One sheet of a servo motor's stator core, which is a stack of 130. That makes 7.8 million sheets a year. Datum: motor axis, with one tooth at 0°.

- Rotor: 31.5 mm across, ten poles, 1.12 T peak in the gap, up to 6,000 rpm.
- Twelve coils, one round each tooth: 41 turns of 0.6 mm wire in four nested layers, over a 0.2 mm liner. They are wound in place by a 1.2 mm needle that enters from the bore.
- Aluminium housing, bore 54 mm. The core must stay tight in it at 100 °C.
- Insulator pegs 1.3 mm across, at radius 25.2 mm, at 0°, 150° and 210°.
- Housing pin 2 mm across, at radius 27.4 mm, at 240°.
- Sheets must be insulated from one another.

Ten poles at 6,000 rpm reverse the field at 500 Hz, so the sheet is thin: 0.35 mm M270-35A, punched in a progressive die. Varnish on the strip insulates the sheets and bonds the stack.

The outside is 54.09 mm, for a shrink fit of 0.09 mm. Differential growth to 100 °C takes about 0.05 mm of it. The 32.4 mm bore leaves a 0.45 mm running gap.

Teeth are parallel and 4.2 mm wide. The magnets' flux gives 1.12 × 15.75/5 × 2 sin 75°/4.2 = 1.6 T in them, near the steel's knee. The yoke behind the slots is about 2.5 mm.

Each flank is 7.3 mm long: 6.9 mm between liners, or eleven and a half wires, which lets alternate layers nest. The slot mouth is 2 mm, or 1.6 mm between liners, so the needle has 0.2 mm a side.

Peg holes of 1.5 mm lie on tooth centrelines. The pin's 2.15 mm notch cuts only 0.7 mm into the rim.

The model, in FreeCAD:

```python
"""Lamination."""

import math
import FreeCAD as App
import Part
from FreeCAD import Vector

STATOR_D = 54
CLOCK_PIN_R = 27.4
CLOCK_NOTCH = 2.15
CLOCK_TOOTH = 8
SLOTS = 12
SHEET = 0.35
SHRINK, BORE_D = 0.09, 32.4  # 0.04 of the shrink fit is left with the frame at 100 C
TOOTH_W, SLOT_IN, SLOT_OUT, SLOT_TOP, SLOT_MOUTH = 4.2, 16.9, 24.2, 24.5, 2
SLOT_R, TIP_R, KNEE_R = 0.45, 0.25, 1
PEG_R = 25.2
PEG_HOLE = 1.5
PEG_TEETH = (0, 5, 7)
Z = Vector(0, 0, 1)


def turn(point, angle):
    c, s = math.cos(math.radians(angle)), math.sin(math.radians(angle))
    return (point[0] * c - point[1] * s, point[0] * s + point[1] * c)


def rounded(corners):
    """A face of (x, y, radius) corners."""
    points = [Vector(x, y, 0) for x, y, r in corners]
    bends = []
    for i, (x, y, radius) in enumerate(corners):
        p = points[i]
        if radius == 0:
            bends.append((p,))
            continue
        back = (points[i - 1] - p).normalize()
        ahead = (points[(i + 1) % len(points)] - p).normalize()
        half = back.getAngle(ahead) / 2
        reach = radius / math.tan(half)
        middle = p + (back + ahead).normalize() * (radius / math.sin(half) - radius)
        bends.append((p + back * reach, middle, p + ahead * reach))
    edges = []
    for i, bend in enumerate(bends):
        edges.append(Part.LineSegment(bends[i - 1][-1], bend[0]).toShape())
        if len(bend) == 3:
            edges.append(Part.Arc(*bend).toShape())
    return Part.Face(Part.Wire(edges))


TEETH = [k * 360 / SLOTS for k in range(SLOTS)]


def slot_corners():
    """The slot that lies along x: from its mouth round one tooth's tip, along the flank and the yoke, and back by the next tooth."""
    start = BORE_D / 2 - 0.6
    half = 180 / SLOTS
    c, s = math.cos(math.radians(half)), math.sin(math.radians(half))
    gap, side = SLOT_MOUTH / 2, TOOTH_W / 2
    lower = [(start, -gap, 0), ((SLOT_IN - gap * s) / c, -gap, TIP_R), (*turn((SLOT_IN, side), -half), SLOT_R),
             (*turn((SLOT_OUT, side), -half), SLOT_R), (SLOT_TOP, (SLOT_TOP * c - SLOT_OUT) / s, KNEE_R)]
    return [*lower, *[(x, -y, r) for x, y, r in lower[::-1]]]


def slots():
    """All twelve, between teeth of which the first points along x."""
    slot = rounded(slot_corners()).extrude(Vector(0, 0, SHEET))
    return [slot.rotated(Vector(0, 0, 0), Z, a + 180 / SLOTS) for a in TEETH]


PEGS = [turn((PEG_R, 0), TEETH[k]) for k in PEG_TEETH]
CLOCK_NOTCH_SPOT = turn((CLOCK_PIN_R, 0), TEETH[CLOCK_TOOTH])


def make_lamination():
    lamination = Part.makeCylinder((STATOR_D + SHRINK) / 2, SHEET)
    # the bore's seam lies in the mouth of a slot
    bore = Part.makeCylinder(BORE_D / 2, SHEET).rotated(Vector(0, 0, 0), Z, 180 / SLOTS)
    lamination = lamination.cut(bore)
    lamination = lamination.cut(slots())
    holes = [Part.makeCylinder(PEG_HOLE / 2, SHEET, Vector(x, y, 0)) for x, y in PEGS]
    notch = Part.makeCylinder(CLOCK_NOTCH / 2, SHEET, Vector(*CLOCK_NOTCH_SPOT, 0))
    return lamination.cut([*holes, notch])


result = make_lamination()
Part.show(result)
```
